Customers bolt their fixtures to this piece, which rides on the saddle of a screwdriving robot. Coordinates start at its centre.

Underneath, the saddle offers two flat strips, x ±57 to ±70 and 92 long in y. They have M4 threads at ±63.5, ±35 and 4 mm dowels at ±63.5, 0. Between the strips a fixed cover passes 4 mm below the seat, so nothing may hang down there.

On top, fixtures use M5 screws on a 25 mm pitch, and the top must be clear of other heads. The first fixture has four screws at x ±25, y 0 and -25, and wants two 4 mm dowels at x ±50, y -12.5. Work weighs up to 8 kg. If the head runs into the work it presses with 680 N. Every kilogram slows the axis. Quantity: 300 a year, in a dry workshop.

I choose an 8 mm plate of 6061, milled and anodised, 140 x 168 mm. The width matches the outer edges of the saddle's strips; the length holds seven rows of fixture holes.

I check the 680 N press midway between the screw lines, 127 mm apart: 21.6 N m. Counting only the 92 mm over the saddle, less three M5 holes, the stress is 26 MPa. Eight millimetres also give an M5 screw ten turns of thread and leave 3.5 mm under the sunk M4 heads.

The M5 grid is 5 x 7 holes. The fixture's dowel holes lie midway between two rows, so they don't break into threads. For the saddle's dowels there is one reamed hole and one slot, 1 mm longer than wide, that points at it. The hole places the table and the slot squares it, without a tight tolerance on the 127 mm between the pins.

The model, in CadQuery:

```python
"""Table."""

import cadquery as cq

CLEARANCE = {2: 2.4, 3: 3.4, 4: 4.5, 5: 5.5, 6: 6.6, 8: 9}
COUNTERBORE = {2: 4.4, 3: 6.5, 4: 8, 5: 10, 6: 11}
DOWEL_D = 4
PRESS = 0.02
DOWEL_FLOAT = 1  # the second pin of a pair stands in a slot that is so much longer than wide
TABLE_W, TABLE_L, TABLE_T = 140, 168, 8
TABLE_GRID, TABLE_SCREW = (25, 25, 5, 7), (63.5, 35)  # M5 grid

table = (
    cq.Workplane("XY")
    .rect(TABLE_W, TABLE_L)
    .extrude(TABLE_T)
    .edges("|Z")
    .fillet(3)
    .faces(">Z")
    .workplane(origin=(0, 0, TABLE_T))
    .rarray(*TABLE_GRID)
    .hole(5)
    .rarray(2 * TABLE_SCREW[0], 2 * TABLE_SCREW[1], 2, 2)
    .cboreHole(CLEARANCE[4], COUNTERBORE[4], TABLE_T - 3.5)
    # a reamed hole places it on the first dowel, and a slot that points at this hole squares it on the second
    .pushPoints([(-TABLE_SCREW[0], 0)])
    .hole(DOWEL_D)
    .pushPoints([(TABLE_SCREW[0], 0)])
    .slot2D(DOWEL_FLOAT + DOWEL_D, DOWEL_D)
    .cutThruAll()
    # a press fit for the fixture dowels
    .pushPoints([(x * TABLE_GRID[0], -TABLE_GRID[1] / 2) for x in (-2, 2)])
    .hole(DOWEL_D - PRESS)
)

result = table
```
